Job: anchor the rope rod, three folding legs and three springs of a pulled duct probe. Datum: the joint plate's outer face, z toward the rope.

- Plate: 7 thick, bored 38, over a 38 H8 recess 5.2 deep that must be sealed. M4 screws come through at radius 24, at −90, 30 and 150°, reaching z 7.2; a 4 mm pin at radius 25, 90°, reaches z 4.5.
- Legs: at the screws' angles, pivots at radius 21, z 24, in pressed flanged bushes (5.5 H7 seats, 0.75 flanges). The 4 mm pivot pins have 6 mm heads and go in from the side. Each fork is 14.7 wide inside and 26 outside, with ends of 4 mm radius.
- Spring eyes: M3 × 6, radius 23, at −30, 90 and 210°, 48 N each.
- Rod: 8 mm, with an M6 stud 11 long, set in thread locker, which also seals the thread.
- Sensor lead: radius 11, 30°. Its 6.5 mm plug stands from z −10 to 17; above it goes a grommet for an 8 mm hole.

Tow: 1.5 kN at z 157, up to 5° off axis. Wet, silty. 60 a year.

The rope's side pull governs: 131 N × 128 mm gives 16.8 N·m where the rod enters. I give the rod a plain socket 12 mm deep, with the M6 thread below it, so that the shank and not the thread takes the bending. Taken about the socket's middle, the pressure at its ends is about 131 × 134/(8 × 12²/6) = 91 MPa, which 7075-T6 bears.

The hub is turned from bar, 58 mm across. Its 12 mm spigot passes the plate and carries an O-ring in the recess. A 32 mm bore behind makes room for the sensor plug.

The 10 mm high crown is milled into three lugs, 13 wide, and three spring arms, 7.5 wide. The pivots lie at half its height, so the links' round ends clear the valley floor by 1 mm. The arms are narrow enough to let the pivot pins slide in past them. The lead's hole is 7 mm for the plug, opened to 8 at the top for the grommet.

The part in build123d (millimetres):

```python
"""Hub."""

import math
from build123d import *

EDGE = 0.5  # chamfer of outer edges
LEAD_IN = 0.3  # chamfer of seats and pins
PITCH = {2: 0.4, 2.5: 0.45, 3: 0.5, 4: 0.7, 6: 1, 8: 1.25}  # ISO coarse threads
PLATE_T = 7
RECESS_D = 38
LOCK_PIN_D, LOCK_PIN_R, LOCK_PIN_DEPTH = 4, 25, 5
SOCKET_R = 11
HUB_D = 58
HUB_L = 19
STAR_T = 10
LUG_W = 13
ARM_W = 7.5
VALLEY_R = 2.2
LEG_ANGLES = (-90, 30, 150)
SPRING_ANGLES = tuple(a + 60 for a in LEG_ANGLES)
PILOT_D, PILOT_L, PILOT_GROOVE_D, PILOT_GROOVE_W = RECESS_D - 0.05, 5, 35.7, 2  # the hub's spigot, through the plate into the recess, with an O-ring 35 x 1.5
HUB_SCREW_R = 24
HUB_SCREW_DEPTH = 8.3
HUB_BORE, HUB_FLOOR_Z = 32, 6
PLUG_HOLE_D = 7
GROMMET_SEAT_D = 8
GROMMET_SEAT_L = 8
ODOMETER_LEG = 1  # index of the leg at whose angle the sensor lead passes the hub
CROWN_Z, CROWN_REACH = HUB_L + STAR_T, HUB_D / 2 + 2
PILOT_END, PILOT_SEAL_Z = -PLATE_T - PILOT_L, -PLATE_T - 2.4
PIVOT_R = 21
BUSH_SEAT_D = 5.5  # H7; the bush is oversize
PIVOT_Z = HUB_L + STAR_T / 2
ROD_SOCKET_D = 8.03
ROD_SOCKET_L = 12
STUD_D = 6
SPRING_R = 23
EYE_SHORT = 6
ROD_Z = CROWN_Z - ROD_SOCKET_L


def polar(radius, angle):
    return radius * math.cos(math.radians(angle)), radius * math.sin(math.radians(angle))


LEAD_ANGLE = LEG_ANGLES[ODOMETER_LEG]
SOCKET = polar(SOCKET_R, LEAD_ANGLE)
HUB_SCREWS = [polar(HUB_SCREW_R, a) for a in LEG_ANGLES]


def broken(points):
    """A closed outline of (r, z) or (r, z, chamfer) corners, with the chamfers cut."""
    out = []
    for before, (r, z, *cut), after in zip(points[-1:] + points[:-1], points, points[1:] + points[:1]):
        for other in (before, after) if cut else ():
            share = cut[0] / math.dist((r, z), other[:2])
            out.append((r + (other[0] - r) * share, z + (other[1] - z) * share))
        out += [] if cut else [(r, z)]
    return out


def half_section(points):
    with BuildSketch(Plane.XZ) as section:
        Polygon(*broken(points), align=None)
    return section.sketch


def band(inside_d, outside_d, z0, z1):
    return half_section([(inside_d / 2, z0), (outside_d / 2, z0), (outside_d / 2, z1), (inside_d / 2, z1)])


def tap_drill(size):
    return {8: 6.8}.get(size, round(size - PITCH[size], 2))


def tapped_hole(size, depth):
    Hole(size / 2, depth)
    Hole(tap_drill(size) / 2, depth + 3 * PITCH[size])


def seat_hole(diameter, depth):
    CounterSinkHole(diameter / 2, diameter / 2 + LEAD_IN, depth, 90)


def star(lug_r, arm_r):
    """Three lugs for the links, and between them three arms for the springs."""
    with BuildSketch() as outline:
        for angles, width, radius in ((LEG_ANGLES, LUG_W, lug_r), (SPRING_ANGLES, ARM_W, arm_r)):
            with BuildSketch(mode=Mode.PRIVATE) as spoke:
                Rectangle(HUB_D, width, align=(Align.MIN, Align.CENTER))
                Circle(radius, mode=Mode.INTERSECT)
            for angle in angles:
                add(spoke.sketch.rotate(Axis.Z, angle))
        fillet([v for v in outline.vertices() if math.hypot(v.X, v.Y) < HUB_D / 4], VALLEY_R)
    return outline.sketch


def lug_seats(z):
    """Both mouths of each lug's cross hole."""
    return [Rot(0, 0, a) * Pos(PIVOT_R, s * LUG_W / 2, z) * Rot(-90 * s, 0, 0) for a in LEG_ANGLES for s in (-1, 1)]


def hub_section(shoulder):
    return [(STUD_D / 2, HUB_FLOOR_Z), (HUB_BORE / 2, HUB_FLOOR_Z), (HUB_BORE / 2, PILOT_END, EDGE), (PILOT_D / 2, PILOT_END, EDGE), (PILOT_D / 2, shoulder),
            (HUB_D / 2, shoulder, LEAD_IN), (HUB_D / 2, CROWN_Z), (ROD_SOCKET_D / 2, CROWN_Z, LEAD_IN), (ROD_SOCKET_D / 2, ROD_Z), (STUD_D / 2, ROD_Z)]


def hub_underside(shoulder, x, y):
    return Pos(x, y, shoulder) * Rot(180, 0, 0)


shoulder = 0

with BuildPart() as hub:
    revolve(half_section(hub_section(shoulder)), Axis.Z)
    revolve(band(PILOT_GROOVE_D, RECESS_D, PILOT_SEAL_Z - PILOT_GROOVE_W / 2, PILOT_SEAL_Z + PILOT_GROOVE_W / 2), Axis.Z, mode=Mode.SUBTRACT)
    with BuildSketch(Plane.XY.offset(HUB_L)):  # the valleys between lugs and arms
        Circle(HUB_D)
        add(star(CROWN_REACH, CROWN_REACH), mode=Mode.SUBTRACT)
    extrude(amount=STAR_T, mode=Mode.SUBTRACT)
    with Locations((*SOCKET, CROWN_Z)):
        Hole(PLUG_HOLE_D / 2, CROWN_Z - HUB_FLOOR_Z)
        seat_hole(GROMMET_SEAT_D, GROMMET_SEAT_L)
    with Locations(*[(*polar(SPRING_R, a), CROWN_Z) for a in SPRING_ANGLES]):
        tapped_hole(3, EYE_SHORT + 1.5)
    with Locations(*lug_seats(PIVOT_Z)):
        seat_hole(BUSH_SEAT_D, LUG_W / 2 + 1)
    with Locations(*[hub_underside(shoulder, *p) for p in HUB_SCREWS]):
        tapped_hole(4, HUB_SCREW_DEPTH)
    with Locations(hub_underside(shoulder, 0, LOCK_PIN_R)):
        seat_hole(LOCK_PIN_D + 0.1, LOCK_PIN_DEPTH)

result = hub.part
```
